- Purpose: below a patio table's top, keep a parasol pole near the table's axis while it slides down into its own base. The base takes the wind.
- Poles are 32 to 38 mm thick. They also pass a ring in the table top, bore 47 mm, whose upper face is 392 mm above this guide. Between the two, a pole may lean no more than 1 in 10.
- The guide is carried by a square loop of 20 mm steel tube in a horizontal plane. Measured from the pole's axis, the inner faces of its straight sides are 160 mm away, and each side is straight for 180 mm.
- It is used outdoors and must not rust.
- 50,000 guides a year, at the lowest cost.

A plate or tube ring would need its own struts to the loop. Two bent wires do both jobs. Each is an L: 195 mm from the loop past the pole, then 67.5 mm across to meet the other wire. The second is the same piece turned half round, so one shape is made 100,000 times a year.

With their centres 70 mm apart, the 5 mm wires enclose a 65 mm square. The worst case is a 32 mm pole pushed into a corner: 23 mm off centre there and 7.5 mm the other way in the ring, or 31 mm over 392 mm. That is about 1 in 13.

The wire is hard-drawn mild steel, nearest to grade S355, with one bend of 7.5 mm radius, which is one wire diameter on the inside. Its square-cut ends butt against loop and wire for welding, and it is coated afterwards together with the loop.

The model, in CadQuery:

```python
"""Guide wire."""

from math import sqrt
import cadquery as cq

LEG_D = 24
UPRIGHT_R = 232
BRACE_D = 20
BRACE_BEND_R = 80
WEB = 3  # gap between a table leg and the corner of the brace, which is the loop
CORNER_R = UPRIGHT_R - LEG_D / 2 - WEB - BRACE_D / 2
BRACE_STRAIGHT = (CORNER_R - BRACE_BEND_R) * sqrt(2)
BRACE_HALF = BRACE_STRAIGHT / 2 + BRACE_BEND_R
WIRE_D = 5
WIRE_BEND_R = 7.5
GUIDE = 70  # between the wires' centres


def wire_corners():
    """From the inside of the brace, past the pole, and across to the other wire."""
    return [(BRACE_D / 2 - BRACE_HALF, -GUIDE / 2), (GUIDE / 2, -GUIDE / 2), (GUIDE / 2, (GUIDE - WIRE_D) / 2)]


start, bend, end = wire_corners()
path = (
    cq.Workplane("XY")
    .moveTo(*start)
    .lineTo(bend[0] - WIRE_BEND_R, bend[1])
    .tangentArcPoint((bend[0], bend[1] + WIRE_BEND_R), relative=False)
    .lineTo(*end)
)
wire = cq.Workplane("YZ", origin=(*start, 0)).circle(WIRE_D / 2).sweep(path)

result = wire
```
